- Purpose: the sliding surface between a gantry carriage and its rail, replaced when worn.
- Track: round aluminium, 10.05 mm across after hard anodising, carried by a neck on its inner lower side. From the track's centre the neck spans 1 to 6.5 mm inward, all of it below centre height.
- Seat: a metal bore 12.5 mm across and 29 mm long; one seat in three is 0.4 mm wider across the track, so that the liner can shift. At mid length its top has a window, 3.6 mm across the track and 3.2 mm along it.
- Load up to 40 N from above or from the outer side, at 500 mm/s.
- No grease or oil; dust is normal; 10 to 35 °C.
- Running play of about 0.2 mm covers the scatter of track and moulding.
- Fitted and removed without screws or glue.
- Yearly need: 6,000.

Running dry on hard-anodised aluminium calls for a plastic with low friction, and 6,000 a year justifies a mould. Acetal does both. Over a 10 x 29 mm bearing area, 40 N is only 0.14 MPa.

The bore is 10.25 mm, which gives 0.2 mm of play on the coated track. Bore and outside are both parallel, moulded on an undrafted core pin. With draft, the liner would touch at one end only.

One quarter of the ring is cut away, so the rail's neck passes. The rest wraps the track from above and from the outer side and cannot lift off.

Seven shallow channels run the full length between the bearing ribs and give dust a way out. They leave 0.95 mm of the 1.1 mm wall.

A lug 3 mm square and 0.6 mm high snaps into the window. It stops the liner sliding out or turning. With the open quarter, the ring can be squeezed to fit or free it.

CAD program (build123d, mm):

```python
"""Liner."""

from dataclasses import dataclass
from build123d import *

TRACK_D = 10
LINER_PLAY = 0.25  # on the bare track, with room for its hard anodising
Z_SIDE_PLAY = 0.15  # only for a liner on a square track; not used here
LUG_W = 3
LUG_H = 0.6
LINER_MOUTH = 0.2
CHANNELS, CHANNEL_D, CHANNEL_DEPTH, CHANNEL_FROM, CHANNEL_STEP = 7, 2, 0.3, -60, 35


@dataclass(frozen=True)
class Guide:
    """Sizes of a bearing housing, measured from the middle of its track."""
    length: float
    inner: float
    outer: float
    top: float
    bottom: float
    bore: float
    thread: int
    hole_out: float
    hole_pitch: float


ROUND = Guide(length=29, inner=9.5, outer=16.5, top=9, bottom=7.5, bore=12.5, thread=6, hole_out=10, hole_pitch=16)
Z_TRACK_W = 5


def field(x0, x1, y0, y1, radius=0, mode=Mode.ADD):
    """A rectangle between limits, in the sketch that is being drawn."""
    with Locations(((x0 + x1) / 2, (y0 + y1) / 2)):
        if radius:
            RectangleRounded(abs(x1 - x0), abs(y1 - y0), radius, mode=mode)
        else:
            Rectangle(abs(x1 - x0), abs(y1 - y0), mode=mode)


def liner_bore(g):
    with BuildSketch() as bore:
        if g is ROUND:
            Circle((TRACK_D + LINER_PLAY) / 2)
            with PolarLocations((TRACK_D - CHANNEL_D) / 2 + CHANNEL_DEPTH, CHANNELS, CHANNEL_FROM, CHANNELS * CHANNEL_STEP):  # dirt channels between the ribs
                Circle(CHANNEL_D / 2)
        else:
            with Locations(((Z_SIDE_PLAY - LINER_PLAY) / 2, 0)):  # the outer flank guides, the inner one runs clear
                Rectangle(Z_TRACK_W + LINER_PLAY, Z_TRACK_W + LINER_PLAY)
    return bore.sketch


g = ROUND

with BuildPart() as liner:
    with BuildSketch():
        Circle(g.bore / 2)
        add(liner_bore(g), mode=Mode.SUBTRACT)
        field(-g.bore, LINER_MOUTH, -g.bore, LINER_MOUTH, mode=Mode.SUBTRACT)  # open toward the rail's neck
    extrude(amount=g.length / 2, both=True)
    with BuildSketch():
        field(-LUG_W / 2, LUG_W / 2, g.bore / 2 - 0.5, g.bore / 2 + LUG_H)
    extrude(amount=LUG_W / 2, both=True)
    chamfer(liner.edges().filter_by(Axis.X).group_by(Axis.Y)[-1], 0.3)

result = liner.part
```
